- Hangs from the hinged front flap of a flail head, slows stones and clippings, and gives way to tall growth.
- Datum: the flap's hinge axis, at mid-width; x along the flap, y across.
- The flap's top is flat up to x = 78 and then bends down. M5 threads lie at x = 20, every 100 mm from y = -650 to 650, under a steel clamping strip that ends at x = 36.
- The head's end plates stand at y = ±722.
- It must reach at least 190 mm from the hinge, and no more than 240, so that the open flap does not stick out too far.
- Hit by debris from blades running at 53 m/s. Sun, frost, mud.
- 150 a year.

A stiff plate would flatten the grass before it reaches the blades, so this is a sheet of natural rubber, which resists tearing and stays supple in frost. Sun and ozone crack plain natural rubber, so it must be ordered in a black grade with antiozonant. At 6 mm it is too stiff to hang down from the open flap, which slopes down by 33°: its free end sags there by only some 30 to 40 mm. With the flap shut, at 83°, it hangs down. It is laser-cut from sheet, so no cutting die is needed.

The sheet is 1,436 mm wide, which leaves 4 mm to each end plate, and 206 mm long. It starts 4 mm from the hinge axis and ends at 210, so 132 mm hang free past the flap's bend. One unbroken width leaves no slits for stones to pass.

Fourteen 5.5 mm holes match the threads. They lie 16 mm from the upper edge, and the strip over them spreads the pull, so that the rubber does not tear from screw to screw.

The model, in OpenSCAD:

```openscad
// Curtain. z = 0 is its underside, which lies on the flap's top, 20 mm above the hinge axis.

$fn = 96;

CLEAR_5 = 5.5;  // clearance hole
HEAD_HALF = 730;
END_T = 8;
HEAD_IN = HEAD_HALF - END_T;
CURTAIN_T = 6;
CURTAIN_LONG = 206;
STRIP_BOLTS = [for (k = [0 : 13]) [20, -650 + 100 * k]];

eps = 0.01;

module rectangle(x0, x1, y0, y1, r) {
    translate([x0 + r, y0 + r])
        offset(r)
            square([x1 - x0 - 2 * r, y1 - y0 - 2 * r]);
}

// Holes through a plate that stands on z = 0.
module drill(d, spots, deep) {
    for (spot = spots)
        translate([spot[0], spot[1], -eps])
            cylinder(d = d, h = deep + 2 * eps);
}

difference() {
    linear_extrude(CURTAIN_T)
        rectangle(4, 4 + CURTAIN_LONG, 4 - HEAD_IN, HEAD_IN - 4, 2);
    drill(CLEAR_5, STRIP_BOLTS, CURTAIN_T);
}
```
